- Closes the open top of a ceiling-hung robot arm's base, which holds a belt drive and a circuit board.
- Datum: the arm's vertical axis, on the base's flat upper face; y runs to the rear.
- The base is 128 mm wide. Its cavity is round at the front, with a 53 mm radius about the axis, and narrows slightly toward the rear, where it ends at y = 171 mm.
- A mounting frame covers the base behind y = 135 mm and in front of y = -80 mm. The hatch lies between.
- Extraction air rises on both sides of the base and must not be throttled.
- M4 threads at (±52, -45) and (±57, 120) mm.
- An air sensor's 6 mm probe reaches in from the front at x = 10 mm. It ends at y = -53 mm, and its underside is 23 mm above the base's face.
- Load: only the draught, with solvent vapour in it.
- Removed from above for service. 20 a year.

This is a flat lid with almost no load, so a laser-cut plate is enough: 2 mm of 6061 aluminium.

It is 128 mm wide, as wide as the base and no wider, because anything beyond would stand in the rising air. At the round front of the cavity this gives an 11 mm lap on either side.

In length it runs from y = -60 to 134.5 mm. The front edge laps the cavity's end by 7 mm. The rear edge stops 0.5 mm short of the mounting frame, which covers the rest of the cavity, so the hatch lifts out without loosening the arm. The air sensor's probe overhangs the front edge by 7 mm, 21 mm above the sheet, so the rear edge is raised first and the hatch is drawn out to the rear.

Four 4.5 mm holes match the M4 threads, and the corners are rounded to 5 mm. There is no fold or rib: four screws hold the sheet flat on the machined face.

CAD program (build123d, mm):

```python
"""Hatch. Closes the arm's base, in which lie the swivel's belt and the first drive."""

import math
from build123d import *

PLATE = 2
AIR_WAY_Y = (-80, 135)
ARM_FOOT = 125
Z = Vector(0, 0, 1)
CUT, SIDES = Mode.SUBTRACT, (-1, 1)
CLEAR = {2: 2.4, 2.5: 2.9, 3: 3.4, 4: 4.5, 5: 5.5, 6: 6.6, 8: 9}


def polar(r, angle, about=(0, 0)):
    return (about[0] + r * math.cos(math.radians(angle)), about[1] + r * math.sin(math.radians(angle)))


def pair(at, dx=0, dy=0):
    return [(at[0] + s * dx, at[1] + s * dy) for s in SIDES]


def span(size, middle=0):
    return (middle - size / 2, middle + size / 2)


def hull(*circles):
    """The outline that a belt would take round circles (x, y, r), listed anticlockwise; r = 0 is a corner."""
    lines = []
    for (x0, y0, r0), (x1, y1, r1) in zip(circles, circles[1:] + circles[:1]):
        normal = math.degrees(math.atan2(y1 - y0, x1 - x0) - math.acos((r0 - r1) / math.hypot(x1 - x0, y1 - y0)))
        lines.append((polar(r0, normal, (x0, y0)), polar(r1, normal, (x1, y1)), normal))
    with BuildSketch() as s:
        with BuildLine():
            for (x, y, r), before, after in zip(circles, lines[-1:] + lines[:-1], lines):
                if r:
                    ThreePointArc(before[1], polar(r, before[2] + (after[2] - before[2]) % 360 / 2, (x, y)), after[0])
                Line(after[0], after[1])
        make_face()
    return s.sketch


def oblong(x, y, r=0):
    return hull((x[0] + r, y[0] + r, r), (x[1] - r, y[0] + r, r), (x[1] - r, y[1] - r, r), (x[0] + r, y[1] - r, r))


def slab(sketch, levels, plane=Plane.XY, mode=Mode.ADD):
    """A sketch extruded between two levels along the plane's normal."""
    return extrude(plane.offset(min(levels)) * sketch, abs(levels[1] - levels[0]), dir=plane.z_dir, mode=mode)


def block(x, y, z, r=0, mode=Mode.ADD):
    return slab(oblong(sorted(x), sorted(y), r), z, mode=mode)


def rods(d, points, way, length, mode=Mode.ADD):
    add([Solid.make_cylinder(d / 2, length, Plane(p, z_dir=way)) for p in points], mode=mode)


def drill(d, points, way, depth):
    rods(d, points, way, depth, CUT)


HATCH_SCREWS = pair((0, -120), 57) + pair((0, 45), 52)

with BuildPart() as p:
    block(span(ARM_FOOT + 3), (-60, AIR_WAY_Y[1] - 0.5), (0, PLATE), 5)
    drill(CLEAR[4], [(x, -y, 0) for x, y in HATCH_SCREWS], Z, PLATE)

result = p.part
```
